A shredder's chamber stands on a folded steel beam filled with 630 kg of concrete; this piece closes the beam's left end below the chamber's pad and joins it to a 20 mm side frame. With heights from the floor and distances from the rotor's axis, the beam's outside stands 100 to 560 behind at height 130, rises at the rear to 335 and slopes to a ridge 175 behind at 780, which the fold rounds down to 762. In front of the beam a folded toe stands 35 before the axis from height 130 to 192, slopes up to meet the beam at 318, and ends here too. Two 20 mm bars that carry the concrete end here, 220 and 440 behind at height 250, with 3.1 kN between them; the chamber's pad, at height 730 from 190 before to 190 behind, brings up to 26 kN, half of 5.2 t. A lamp and a sensor with a foot 26 wide and 56 high, both on M12 studs 16 long, look inward 30 and 115 before the axis at height 700; the side frame has a 28 mm hole round each stud. We build 40 a year.

One flat plate can close the beam, carry the pad's inner edge and hold the two devices, so it is laser-cut from 15 mm S355 and needs no fold.

Behind the beam the outline stands 6 outside the shell, and about 7 along the slope. That step is the land for the fillet weld. The top edge lies at 730, under the pad. They share 355 of length, so even without the side frame's help the pressure is 26,000/(355 × 15) = 4.9 MPa.

Above that edge the pad, 30 thick, closes the ridge, but only as far as 190 behind. A plate that ended at 730 all along would leave a corner 18 wide and 20 high open behind the pad, and concrete poured into the upturned beam would run out there. So the plate has a tab behind the pad: its rear slope carries on up to height 755, where it laps the shell's wall by 5 and stays 5 below the pad's top. The tab's front edge, 191 behind the axis, leaves the pad 1 of room, and a weld bead closes that gap before the concrete is poured.

At the top a nose reaches 165 before the axis. The sensor's foot ends at 128, so it lies wholly on the plate. Below the nose the front edge slopes back to 35 before the axis, through a 60 radius.

Lamp and sensor screw straight into two M12 threads. The plate's 15 mm gives them 1.25 diameters of thread, and the 16 mm studs just come through, where their plugs can be reached.

CAD program (CadQuery, mm):

```python
"""Left beam end."""

import cadquery as cq

AXIS_Z = 1030
BASE_Z = 130
BASE_FRONT = -35
BEAM_END_T = 15
SADDLE_H = 270
PAD_T = 30
PAD_Z = AXIS_Z - SADDLE_H - PAD_T
TAB_FRONT, TAB_BACK, TAB_TOP = 191, 206, 755  # closes the beam's ridge behind the pad
LAMP, CHUTE_SENSOR = (-30, 700), (-115, 700)  # (y, z)

corners = [(BASE_FRONT, BASE_Z), (BASE_FRONT, 560), (-165, 690), (-165, PAD_Z),
           (TAB_FRONT, PAD_Z), (TAB_FRONT, TAB_TOP), (TAB_BACK, TAB_TOP), (566, 338), (566, BASE_Z)]

beam_end = (
    cq.Workplane("YZ")
    .polyline(corners)
    .close()
    .pushPoints([LAMP, CHUTE_SENSOR])
    .circle(12 / 2)
    .extrude(BEAM_END_T)
    .edges(cq.selectors.NearestToPointSelector((BEAM_END_T / 2, BASE_FRONT, 560)))
    .fillet(60)
)

result = beam_end
```
